We need the front end wall of a spraying cart's sealed electrics body, 50 a year. Mist and mud hit it from outside.

Take the axle pivot as datum, x across and z up, in mm.
- A 34.8 mm pivot pin passes through at 0, 0. Its 48 mm collar stands against the wall's front face. Two 8 mm plates behind, the first directly against the wall, take its load.
- Two upright tubes stand behind the wall, outer faces at x ±154. The floor frame's underside is at z -85.
- Two roof rails run forward past the wall. They fill x 124 to 154 on each side, from z 325 up.
- The roof is a channel between them, 245 wide inside, its underside at z 353.
- M25 sockets: ±85, -3. M16 sockets and gland: ±58, 19; -44, 255; -12, 265; ±44, 310. Each socket has 9 mm of thread in front of its collar, for the wall and a 5 mm nut.

The wall has to seal, hold seven sockets and a gland and close round the pin, while the plates behind carry the axle. A flat sheet is enough. I take 3 mm S235, which welds to the tubes and leaves the 5 mm nuts a full grip, since wall and nut use 8 of the 9 mm of thread.

Laser cutting gives the outline and the nine openings. The sheet is 308 mm wide, flush with the uprights. At z 325 it steps in to 244.6 mm. The shoulders pass under the roof rails, and the neck fits between the roof's lips with 0.2 mm a side, up to its underside at 353. That narrow gap is easily closed with sealant.

Socket holes are 0.3 mm over thread size. The pin's hole is 35 mm. The pin's 48 mm collar covers it and is welded to the wall all round. The edges are deburred before coating.

CAD program (build123d, mm):

```python
"""Front bulkhead, drawn lying flat and seen from outside: the origin is on the pivot's axis, y is the brief's z, and z = 0 is the face against the tubes.
Heights in the constants count from the ground; the pivot is at 235."""

from build123d import *

SIDES = (-1, 1)
CUT = Mode.SUBTRACT
HALF = 154  # half the chassis' width, to the uprights' outer faces
TUBE = 30
FLOOR_Z, CHASSIS_TOP = 150, 590
BULKHEAD_T = 3
INNER_W = 2 * (HALF - TUBE)
ROOF_T = 1.5
ROOF_Z = CHASSIS_TOP - 0.5
M23 = (25, 20, 18)
M12 = (16, 11, 12)
M12_HOLE = M12[0] + 0.3
MOTOR_SOCKET_AT, ENCODER_SOCKET_AT = (85, 232), (58, 254)
BAR_SOCKET_AT, IGNITION_SOCKET_AT, HOOP_SOCKET_AT, USB_HOLE = (-44, 490), (-44, 545), (44, 545), (-12, 500)
PIVOT_Z = 235


def rod(d, a, b, mode=Mode.ADD):
    a, b = Vector(a), Vector(b)
    with Locations(Plane((a + b) / 2, z_dir=b - a)):
        Cylinder(d / 2, (b - a).length, mode=mode)


def disc(d, z0, z1, mode=Mode.ADD):
    rod(d, (0, 0, z0), (0, 0, z1), mode)


def holes(d, points, z0, z1):
    with Locations(*points):
        disc(d, z0, z1, CUT)


def outline(corners, plane=Plane.XY):
    """A face from corners (x, y) or (x, y, radius)."""
    with BuildSketch(mode=Mode.PRIVATE) as sketch:
        Polygon(*[c[:2] for c in corners], align=None)
        for x, y, r in (c for c in corners if len(c) > 2):
            fillet(sketch.vertices().sort_by_distance((x, y, 0))[0], r)
    return plane * sketch.sketch.face()


def prism(corners, start, end, plane=Plane.XY, mode=Mode.ADD):
    extrude(outline(corners, plane.offset(start)), end - start, dir=plane.z_dir, mode=mode)


def mirrored(half):
    """The whole outline from its right half."""
    return half + [(-c[0], *c[1:]) for c in half[::-1]]


openings = [(35, (0, PIVOT_Z)), (M12_HOLE, BAR_SOCKET_AT), (M12_HOLE, IGNITION_SOCKET_AT), (M12_HOLE, HOOP_SOCKET_AT), (M12_HOLE, USB_HOLE)]

shoulder, top, low, inner = CHASSIS_TOP - TUBE - PIVOT_Z, ROOF_Z - ROOF_T - PIVOT_Z, FLOOR_Z - PIVOT_Z, INNER_W / 2 - ROOF_T - 0.2
for_drives = [(socket[0] + 0.3, (s * x, z)) for socket, (x, z) in ((M23, MOTOR_SOCKET_AT), (M12, ENCODER_SOCKET_AT)) for s in SIDES]
with BuildPart() as wall:
    prism(mirrored([(HALF, low), (HALF, shoulder), (inner, shoulder), (inner, top, 2)]), 0, BULKHEAD_T)
    for d, (x, z) in openings + for_drives:
        holes(d, [(x, z - PIVOT_Z)], 0, BULKHEAD_T)

result = wall.part
```
